- Drives a 28 g toy airplane at about 4 m/s from a rubber motor good for 250 turns. The user winds it with a finger on a blade. When the motor is spent, it must turn on freely.
- Datum: front seat on the hub; distances run rearward.
- Shaft: 1 mm wire, with a cross arm of the same wire lying on the seat and reaching 3.8 mm to one side. It may lift 1 mm.
- A washer of 1.1 × 3.2 mm bears on the back at 13.7 mm.
- A spinner grips the hub on a diameter of 8.9 mm and catches behind its rim at 10.5 mm. Its skirt has two opposite slots, from the rear to 2 mm, which narrow from 6 mm at the rear to 5 mm at the front.
- The nose begins at 18 mm. The floor is 126 mm below the shaft; keep 25 mm clear.
- Under power it turns anticlockwise, seen from behind.
- Load: 6 N along the shaft, 12 N mm.
- 100,000 a year.

Pitch sets how long the turns last. With 130 mm, 4 m/s takes at least 31 turns a second, so 250 turns last up to 8 s. Two blades make 148 mm across, which leaves about 52 mm to the floor and room for a finger 40 mm out, where 12 N mm is 0.3 N.

I mould it in polypropylene, which bends in a crash. The blades thin from 1.9 mm at the root to 0.9 mm at the tip. The mould opens along the shaft, and a gate round the bore fills both blades alike. Its stub would rub on the washer, so a 2.3 mm countersink removes it. The land left round it has 3.9 mm² and bears 6 / 3.9 = 1.5 MPa.

The hub is cored and 9 mm across, for a light press in the spinner. On its front a ramp of 1 mm lead ends in a step. The step takes the cross arm's drive one way. The other way, the ramp lifts the arm and the propeller runs free.

The part in CadQuery (millimetres):

```python
"""Propeller. x runs forward along the shaft; the hub's front seat, the brief's datum, is at x = 40."""

from math import atan2, cos, pi, radians, sin, tan
import cadquery as cq

SHAFT_D = 1
BORE = 1.1
SNOUT_X = 26
WASHER_D = 3.2
WASHER = 0.3
HUB_D, HUB_BOSS, HUB_BACK, HUB_WEB, HUB_SEAT, HUB_FRONT = 9, SNOUT_X + WASHER + 0.1, 29.5, 36, 38.5, 40
GATE_SINK_D = 2.3  # the countersink that takes the propeller's gate off its thrust face
RAMP_IN, RAMP_OUT, RAMP_LEAD = 2.2, 3.7, 1  # freewheel
PROP_R, PITCH, ROOT_ANGLE, BLADE_X, RAKE, BLADE_CAMBER_R, PROP_POSE = 74, 130, 50, 33, 2.5, 50, 12
BLADE_ROOT, BLADE_TIP = 1.9, 0.9
MID_CHORD = 2  # the blade's middle leads its radial line; the camber crests there, so that the chord has the full pitch
BLADE = [(3.6, -2.1), (12, -3.9), (23, -7), (35, -11.3), (47, -15), (59, -15.2), (68, -12), (PROP_R, -3),
         (68, 7), (59, 10.3), (47, 11.3), (35, 9.2), (23, 5.2), (12, 2.2), (3.6, 1.3)]  # outline seen along the shaft


def blade_stations():
    """Radius and plane of each blade section: its x lies along the chord, its y toward the blade's front."""
    for r in range(3, PROP_R + 9, 9):
        angle = min(atan2(PITCH, 2 * pi * r), radians(ROOT_ANGLE))
        yield r, cq.Plane(origin=(BLADE_X + r * tan(radians(RAKE)), r, 0),
                          xDir=(sin(angle), 0, -cos(angle)), normal=(0, -1, 0))


def blade_arc(r, lift):
    """Three points of the camber line at that radius."""
    half = 7 + 14 * sin(pi / 2 * r / 60)
    sag = half ** 2 / (2 * BLADE_CAMBER_R)
    return (MID_CHORD - half, lift - sag), (MID_CHORD, lift), (MID_CHORD + half, lift - sag)


countersunk = True

sections = []
for r, plane in blade_stations():
    thick = BLADE_ROOT + (BLADE_TIP - BLADE_ROOT) * r / PROP_R
    back, front = blade_arc(r, -thick / 2), blade_arc(r, thick / 2)
    sections.append(
        cq.Workplane(plane)
        .moveTo(*back[0])
        .threePointArc(back[1], back[2])
        .lineTo(*front[2])
        .threePointArc(front[1], front[0])
        .close()
        .val()
    )
outline = cq.Workplane("YZ").spline(BLADE).close().extrude(60)
blade = cq.Workplane(obj=cq.Solid.makeLoft(sections)).intersect(outline)

# it rises from the tang's seat to the driving step
helix = cq.Wire.makeHelix(RAMP_LEAD, RAMP_LEAD * 0.98, RAMP_OUT, center=cq.Vector(0, 0, HUB_FRONT))
ramp = (
    cq.Workplane("XZ", origin=(RAMP_IN, 0, HUB_FRONT - RAMP_LEAD - 0.3))
    .rect(RAMP_OUT - RAMP_IN, RAMP_LEAD + 0.3, centered=False)
    .sweep(cq.Workplane(obj=helix), isFrenet=True)
    .cut(cq.Workplane(origin=(0, 0, HUB_FRONT)).box(HUB_D, SHAFT_D, 3, centered=(False, True, False)))
)

bore, rim = BORE / 2, HUB_D / 2
propeller = (  # cored hub
    cq.Workplane("XY")
    .polyline([(HUB_BOSS, bore), (HUB_WEB, bore + 0.05), (HUB_WEB, RAMP_IN - 0.2), (HUB_FRONT, RAMP_IN - 0.1),
               (HUB_FRONT, rim), (HUB_SEAT, rim), (HUB_BACK, rim + 0.1), (HUB_BACK, rim - 1.1),
               (HUB_WEB - 1.5, rim - 1.2), (HUB_WEB - 1.5, 1.8), (HUB_BOSS, WASHER_D / 2)])
    .close()
    .revolve(360, (0, 0, 0), (1, 0, 0))
)
if countersunk:  # the washer bears on the moulded land round it
    propeller = propeller.faces("<X").workplane().cskHole(BORE, GATE_SINK_D, 90)
propeller = propeller.union(blade).union(blade.rotate((0, 0, 0), (1, 0, 0), 180))
ramp_place = cq.Location((0, 0, 0), (1, 0, 0), 90 - PROP_POSE) * cq.Location(cq.Plane.named("YZ"))
propeller = propeller.union(cq.Workplane(obj=ramp.val().moved(ramp_place)))

result = propeller
```
